Background: a motor toy lurches because its wheels can run off centre. The child chooses how far.

Requirements, with the outer face as datum:

- It fits a 2 mm steel rod at its centre, or 5 or 10 mm away from it, with several places at each radius. It is pushed on and pulled off by hand.
- The rod's end has a flat 0.6 mm from its axis and 4.5 mm long. The flat must always face the wheel's centre when the wheel runs off centre.
- No rod end may show outside.
- It carries a rubber tyre, 3.2 mm wide with a 35.2 mm free bore. The tyre has a groove 0.4 mm deep, 1.1 mm wide at its bottom and 1.9 mm at its mouth.
- Torque is 12 mN m running, and 43 mN m if a child holds the wheel.
- Nothing may reach more than 7 mm inward.
- 120,000 a year, all alike.

This many equal pieces pay for an injection mould, and PP stretches over a rod without cracking. The rim is 36 mm across and 3.2 mm wide, with a bead that fills the tyre's groove. A 1.8 mm web carries nine bosses of 4 mm, one at the centre and four each at 5 and 10 mm. They end 6 mm from the outer face.

Each socket is blind and D-shaped, 1.92 mm across, with 3 mm of grip and a 1 mm funnel. It stretches by 0.08 / 1.92 = 4%. In the cross, every flat lies toward the wheel's centre, so all places at one radius are equal. The floor lies 2 mm in and hides the rod. Shallow marks outside show where the sockets are.

At 12 mN m the flat sees 12 / (3 × 0.8² / 3) = 19 MPa. At stall it would be 67 MPa without help from the grip, so a held wheel has to be tested.

The part in FreeCAD (millimetres):

```python
"""Wheel. The outer face is at Z = 0; nine sockets stand on the inner side."""

import math

import FreeCAD as App
import Part
from FreeCAD import Vector

DRAFT = 0.6
LEAD_IN = 0.3
ROD_D = 2.0
ROD_SEAT = ROD_D - 0.08  # a wheel goes on with 30 to 90 N
FLAT_AT = 0.6
RIM_D, RIM_W, RIM_WALL, WEB_T = 36.0, 3.2, 1.4, 1.8
DISH_D, DISH, DIMPLE_D, DIMPLE_H, MARK_D, MARK_H = 28.0, 0.2, 4.6, 0.7, 1.6, 0.3
BEAD_W = 1.1
BEAD_H = 0.4
THROW = 10.0  # radius of the outer sockets; the inner ones stand at half of it
BOSS_D, BOSS_L, SOCKET_FLOOR, SOCKET_GRIP, GUIDE_D = 4.0, 6.0, DISH + WEB_T, 3.0, 2.3

Z_AXIS = Vector(0, 0, 1)


def profile(points, y=0):
    """A face parallel to the XZ plane, from its (x, z) corners."""
    corners = [Vector(x, y, z) for x, z in points]
    return Part.Face(Part.makePolygon(corners + corners[:1]))


def circles_at(shape, z):
    """The circular edges that lie at height z."""
    return [e for e in shape.Edges if isinstance(e.Curve, Part.Circle) and abs(e.CenterOfMass.z - z) < 0.01]


def wheel_socket():
    """A blind D-shaped seat with a lead-in; its flat lies toward -X, and the axle stops on its floor."""
    seat = -SOCKET_FLOOR - SOCKET_GRIP
    socket = profile([(0, -SOCKET_FLOOR), (ROD_SEAT / 2, -SOCKET_FLOOR), (ROD_SEAT / 2, seat), (GUIDE_D / 2, -BOSS_L), (0, -BOSS_L)])
    socket = socket.revolve(Vector(0, 0, 0), Z_AXIS, 360)
    socket = socket.makeFillet(LEAD_IN, circles_at(socket, -SOCKET_FLOOR))
    flat = profile([(-FLAT_AT, 0), (-FLAT_AT, seat), (-FLAT_AT - LEAD_IN, -BOSS_L), (-GUIDE_D, -BOSS_L), (-GUIDE_D, 0)], -GUIDE_D)
    return socket.cut(flat.extrude(Vector(0, 2 * GUIDE_D, 0)))


rim, middle, web = RIM_D / 2, -RIM_W / 2, -DISH - WEB_T
cross = []
for radius in (THROW / 2, THROW):
    for angle in (0, 90, 180, 270):
        turn = App.Rotation(Z_AXIS, angle)
        cross.append(App.Placement(turn.multVec(Vector(radius, 0, 0)), turn))
places = [App.Placement()] + cross

wheel = profile([
    (0, -DIMPLE_H), (DIMPLE_D / 2 - 0.3, -DIMPLE_H), (DIMPLE_D / 2, -DISH), (DISH_D / 2 - DISH, -DISH), (DISH_D / 2, 0), (rim - 0.05, 0),
    (rim, middle + BEAD_W / 2 + BEAD_H), (rim + BEAD_H, middle + BEAD_W / 2), (rim + BEAD_H, middle - BEAD_W / 2), (rim, middle - BEAD_W / 2 - BEAD_H),
    (rim - 0.05, -RIM_W), (rim - RIM_WALL, -RIM_W), (rim - RIM_WALL - 0.3, web), (0, web),
]).revolve(Vector(0, 0, 0), Z_AXIS, 360)

boss_h = BOSS_L + web
boss_end = BOSS_D / 2 - boss_h * math.tan(math.radians(DRAFT))
bosses = [Part.makeCone(BOSS_D / 2, boss_end, boss_h, place.Base + Vector(0, 0, web), -Z_AXIS) for place in places]
wheel = wheel.multiFuse(bosses).removeSplitter()
wheel = wheel.makeFillet(WEB_T / 4, circles_at(wheel, web))

socket = wheel_socket()
wheel = wheel.cut([socket.transformed(place.toMatrix()) for place in places])

# A shallow mark on the outer face, over each socket of the cross
mark_end = MARK_D / 2 - MARK_H * math.tan(math.radians(30))
wheel = wheel.cut([Part.makeCone(MARK_D / 2, mark_end, MARK_H, place.Base + Vector(0, 0, -DISH), -Z_AXIS) for place in cross])

result = wheel
Part.show(result)
```
